A tote is lowered onto a narrow stand and overhangs it on both long sides. Four of these, two a side, must hold it up there and centre it. Yearly need: 240.

Datum: the stand's centre line, y outward, z = 0 at the frame's top.

- Frame: 3 mm steel, flat out to y = 75.5, with M4 nuts at y = 18 and 62.
- Tote: 400 mm wide, on a base that is 364 mm wide and 13 mm high. Leave about 2 mm of play a side.
- It may come down 10 mm off centre.
- Station fingers pass on both sides of your part. Along the stand you have from 75 to 180 mm from its middle, and the nuts lie at 126.

Full totes weigh 52.5 kg. At worst two of the four carry everything, 260 N each at the base's edge. Totes rub on it all day.

The worst load hangs 106.5 mm outside the frame's flat top: 260 × 106.5 = 27.7 Nm. That decides thickness and outline.

I use 4 mm stainless 304, laser-cut, folded once and left bare, since totes would rub through a coating. The foot is 40 mm wide at its ends and widens to nearly 80 mm about the frame's edge, where the bending peaks. There it sees 138 MPa. A plain 40 mm strip would reach 260 MPa, and 3 mm sheet 245 MPa, both above the steel's proof stress of about 210 MPa.

The lip starts at y = 191 and leans out by 40° from upright. At the height of the tote's step, 13 mm, it stands at y = 202, which gives the 2 mm of play. Its tip lies at y = 214, so it catches a tote that comes down up to 14 mm off.

Two countersunk M4 holes keep the screws below the tote.

CAD program (build123d, mm):

```python
"""Side guide. Its x runs outward along the stand's y, and x = 0 lies at y = 191, where the lip starts."""

import math
from build123d import *

TOP_W = 168
GUIDE_T = 4
SIDE_GUIDE_W = 40
SIDE_GUIDE_Y0 = 8
SIDE_GUIDE_Y1 = 191
SIDE_FLARE = 40
SIDE_FLARE_L = 36
SIDE_GUIDE_ROOT, SIDE_GUIDE_NECK_Y = 80, 150  # it widens under the tote
SIDE_GUIDE_SCREWS = (18, 62)
FREE = {3: 3.4, 4: 4.5, 5: 5.5, 6: 6.6, 8: 9, 10: 11, 12: 12.5}
SUNK_HEAD = 2.24  # ISO 10642: head over thread
UNDER = (Align.CENTER, Align.CENTER, Align.MAX)


def facing(point, way):
    """The place of a screw or hole at point, whose mouth looks along way."""
    return Location(Plane(origin=point, z_dir=way))


def at_height(points, z, way=1):
    return [facing((x, y, z), (0, 0, way)) for x, y in points]


def outline(points, plane=Plane.XY):
    """A closed outline; a third number on a point rounds that corner."""
    flat = [p[:2] for p in points]
    clockwise = sum(a[0] * b[1] - b[0] * a[1] for a, b in zip(flat, flat[1:] + flat[:1])) < 0
    with BuildSketch(plane) as sketch:
        Polygon(*(flat[::-1] if clockwise else flat), align=None)
        for x, y, radius in (p for p in points if len(p) == 3):
            fillet(sketch.vertices().sort_by_distance((x, y, 0))[0], radius)
    return sketch.sketch


def folded(points, thickness, radius, plane):
    """The section of a bent sheet: points run along one face, and the metal lies to their left."""
    ways = [(Vector(b) - Vector(a)).normalized() for a, b in zip(points, points[1:])]
    near, far = [], []
    for point, before, after in zip(points, ways[:1] + ways, ways + ways[-1:]):
        across = Vector(-before.Y - after.Y, before.X + after.X) * (thickness / (1 + before.dot(after)))
        turn = before.cross(after).Z
        radii = [(), ()] if abs(turn) < 1e-6 else [(radius + thickness,), (radius,)][:: 1 if turn > 0 else -1]
        near.append((*point, *radii[0]))
        far.append((point[0] + across.X, point[1] + across.Y, *radii[1]))
    return outline(near + far[::-1], plane)


def bore(d, depth, places):
    with Locations(*places):
        Cylinder(d / 2, depth, align=UNDER, mode=Mode.SUBTRACT)


def countersink(size, depth, places):
    bore(FREE[size], depth, places)
    with Locations(*places):
        Cone(0, SUNK_HEAD * size / 2, SUNK_HEAD * size / 2, align=UNDER, mode=Mode.SUBTRACT)


def guide(base, flare, length, width, holes, root=None):
    """A flat foot along -x from the origin, widened by root, and a lip that leans outward from upright by flare."""
    tip = (length * math.sin(math.radians(flare)), GUIDE_T + length * math.cos(math.radians(flare)))
    with BuildPart() as part:
        extrude(folded([tip, (0, GUIDE_T), (-base, GUIDE_T)], GUIDE_T, GUIDE_T + 1, Plane.XZ), width / 2, both=True)
        if root:
            extrude(outline(root + [(x, -y, *r) for x, y, *r in root[::-1]]), GUIDE_T)
        countersink(4, GUIDE_T, at_height(holes, GUIDE_T))
    return part.part


base = SIDE_GUIDE_Y1 - SIDE_GUIDE_Y0
root = [(-base, SIDE_GUIDE_W / 2), (TOP_W / 2 - SIDE_GUIDE_Y1, SIDE_GUIDE_ROOT / 2, 20), (SIDE_GUIDE_NECK_Y - SIDE_GUIDE_Y1, SIDE_GUIDE_W / 2)]

result = guide(base, SIDE_FLARE, SIDE_FLARE_L, SIDE_GUIDE_W, [(y - SIDE_GUIDE_Y1, 0) for y in SIDE_GUIDE_SCREWS], root)
```
